- Finishes the left and right edges of a loading notch in a sheet-steel cabinet front, and holds a safety light curtain's head on its hidden side.
- Datum: y back from the front face, z down from the top face. The cover is 1.5 thick, its front edge has an outside radius of 20, and the notch is 270 deep.
- A sill 20 wide lies across the notch at z 62.
- Curtain head: 250 x 26 x 13, 95 g, rising 7° toward the back. Its M3 fixing points are at (99.8, 19.6) and (179.2, 9.8).
- Its beam window, 244 x 6, is centred at (143, 43.5) on the same slope and must stay open.
- Hands and sleeves brush against it.
- 120 a year.

The lip is visible and gets welded to the cover, so it is the same 1.5 mm DC01 sheet, cut flat by laser and painted with the cover. The laser leaves its edges square, and sharp for the hands that brush past. So the leg's rear edge and the strip's lower and rear edges are rounded to 0.5 on both faces before painting. The front and top edges lie flush with the cover, and their corner on the notch's side is the first that a hand meets: it is rounded to 0.5 too, but only after welding, so that one part still fits both sides. The program shows the part before that. The two stud holes are left as cut, because the studs clinch in that metal.

Its outline follows what it meets. The front corner has the cover's radius of 20. A leg 20 wide runs down to the sill at 62. Behind the leg only a strip 25 deep remains, because the beams need the rest: at its rear end the sloping window comes up to about 25.6, just under the strip, and at the front it starts at 21.5, just behind the leg.

Two 3 mm holes take pressed-in M3 studs, so no screw head shows in the notch. The plate is flat and its holes go straight through, so one part fits both sides.

The model, in build123d:

```python
"""Notch lip. x from the middle of the sheet, y back from the front face, z up from the top face, so the brief's depths are negative here.
Only BEAM_SEATS counts z from the floor, where the top face is at DECK."""

from build123d import *

WAYS = {"+X": (1, 0, 0), "-X": (-1, 0, 0), "+Y": (0, 1, 0), "-Y": (0, -1, 0), "+Z": (0, 0, 1), "-Z": (0, 0, -1)}
TURNS = {"+X": (0, 90, 0), "-X": (0, -90, 0), "+Y": (-90, 0, 0), "-Y": (90, 0, 0), "+Z": (0, 0, 0), "-Z": (180, 0, 0)}
CENTRE = [(0, 0)]
CUT = Mode.SUBTRACT


def both(half, middle=0):
    return middle - half, middle + half


def grid(us, vs):
    return [(u, v) for u in us for v in vs]


def spot(axis, level, u, v):
    """A point at a level along an axis. Across X, u and v are y and z; across Y, x and z; across Z, x and y."""
    return {"X": (level, u, v), "Y": (u, level, v), "Z": (u, v, level)}[axis]


def facing(way, level, points=CENTRE):
    """Places whose z looks that way, as a screw's head does."""
    return [Location(spot(way[1], level, *p), TURNS[way]) for p in points]


def seat(origin, x, z):
    """A place whose x and z look the ways named."""
    return Plane(origin, x_dir=WAYS[x], z_dir=WAYS[z]).location


def within(frames, places):
    """The same places in each of one or several frames."""
    frames, places = (v if isinstance(v, list) else [v] for v in (frames, places))
    return [frame * place for frame in frames for place in places]


SHEET = 1.5
DECK = 1155
SHELL_DEPTH = 270
SHELL_R = 20
LIP = 20
NOTCH_XS, NOTCH_H, NOTCH_LIP = (-371, -44), 62, 25
EDGE_R = 0.5  # for the hands that brush past; the front and top edges get it after welding, on the notch's side only
CURTAIN_Y = 143
CURTAIN_DROP = 43.5
CURTAIN_RISE = 7
BEAM_STUDS = grid(both(40), [29])
BEAM_SEATS = [Location((x, CURTAIN_Y, DECK - CURTAIN_DROP), (CURTAIN_RISE, 0, 0)) * seat((0, 0, 0), *ways) for x, ways in zip(NOTCH_XS, (("-Y", "-X"), ("+Y", "+X")))]


def raise_sketch(sketch, axis, span, mode):
    low, high = sorted(span)
    plane = {"X": Plane.YZ.offset(low), "Y": Plane.XZ.offset(-low), "Z": Plane.XY.offset(low)}[axis]
    extrude(plane * sketch, amount=high - low, dir=WAYS["+" + axis], mode=mode)


def outline_of(corners):
    """A sketch through corners (u, v) or (u, v, radius)."""
    with BuildSketch(mode=Mode.PRIVATE) as sketch:
        Polygon(*[c[:2] for c in corners], align=None)
        for u, v, radius in (c for c in corners if len(c) == 3):
            fillet(sketch.vertices().sort_by_distance((u, v, 0))[0], radius)
    return sketch.sketch


def prism(axis, span, corners, mode=Mode.ADD):
    raise_sketch(outline_of(corners), axis, span, mode)


def boss(d, axis, span, points=CENTRE, mode=Mode.ADD):
    with BuildSketch(mode=Mode.PRIVATE) as sketch:
        with Locations(*points):
            Circle(d / 2)
    raise_sketch(sketch.sketch, axis, span, mode)


def drill(d, axis, span, points=CENTRE):
    boss(d, axis, span, points, CUT)


with BuildPart() as lip:
    prism("X", both(SHEET / 2), [(0, -NOTCH_H), (LIP, -NOTCH_H), (LIP, -NOTCH_LIP, 3), (SHELL_DEPTH, -NOTCH_LIP, 2), (SHELL_DEPTH, 0), (0, 0, SHELL_R)])
    # The free edges, behind the leg and under the top; the stud holes come later and stay as cut
    fillet([edge for face in lip.faces().filter_by(Axis.X) for edge in face.edges() if edge.center().Y > LIP - 1 and edge.center().Z < -1], EDGE_R)
    drill(3, "X", both(SHEET), [(p.position.Y, p.position.Z - DECK) for p in within(BEAM_SEATS[0], facing("+Z", 0, BEAM_STUDS))])

result = lip.part
```
